The lift cylinder of a pallet stacker pushes down with up to 36.3 kN, and this post carries that thrust to the frame. Measured from the cylinder's axis and the floor, it stands on a tie bar whose top is at 76 mm and which reaches from 45 mm ahead of the axis to 55 mm behind it. On top lies the cylinder's seat plate, with its underside at 427 mm.

A body wall stands 45 mm ahead of the axis. When the carriage is down, a block on it comes to 33 mm behind the axis, beside the post. The load is central and rises and falls with each lift. The place is dry, and 200 are needed a year.

This is a short strut in plain compression, so a length of S235 box section does the work with two saw cuts. It is 351 mm long and is welded between tie bar and seat plate, then painted with the frame.

The section is 50 × 50 with a 5 mm wall. With its rounded corners it has about 835 mm² of steel, so the full thrust gives 43 MPa. Buckling does not govern: the length is only some 20 times the section's radius of gyration.

The outside size comes from the carriage. A 50 mm section reaches 25 mm behind the axis and leaves 8 mm to the passing block. A 70 mm section would strike it. The square ends also give four straight seams at top and bottom.

The model, in build123d:

```python
"""Cylinder post, about the cylinder's axis. Its foot lies on z = 0, which is 76 above the floor."""

from functools import cache
from build123d import *

LEG_TOP = 76
SEAT_Z = 447
SEAT_T = 20
CUT = Mode.SUBTRACT


def outline(corners, plane=Plane.XY):
    """A sketch through corners (u, v) or (u, v, radius)."""
    with BuildSketch(plane) as sketch:
        Polygon(*[c[:2] for c in corners], align=None)
        for u, v, *radius in corners:
            if radius:
                fillet(sketch.vertices().sort_by_distance((u, v, 0))[0], radius[0])
    return sketch.sketch


def oblong(u0, u1, v0, v1, radius=0.0):
    return [(u, v, radius) if radius else (u, v) for u, v in ((u0, v0), (u1, v0), (u1, v1), (u0, v1))]


def plate(corners, thickness, plane=Plane.XY, mode=Mode.ADD):
    extrude(outline(corners, plane), thickness, dir=plane.z_dir, mode=mode)


def block(x0, x1, y0, y1, z0, z1, radius=0.0, mode=Mode.ADD):
    plate(oblong(x0, x1, y0, y1, radius), z1 - z0, Plane.XY.offset(z0), mode)


def box_section(w, h, wall, length):
    block(-w / 2, w / 2, -h / 2, h / 2, 0, length, 2 * wall)
    block(wall - w / 2, w / 2 - wall, wall - h / 2, h / 2 - wall, 0, length, wall, CUT)


@cache
def make_cylinder_post():
    with BuildPart() as p:
        box_section(50, 50, 5, SEAT_Z - SEAT_T - LEG_TOP)
    return p.part


result = make_cylinder_post()
```
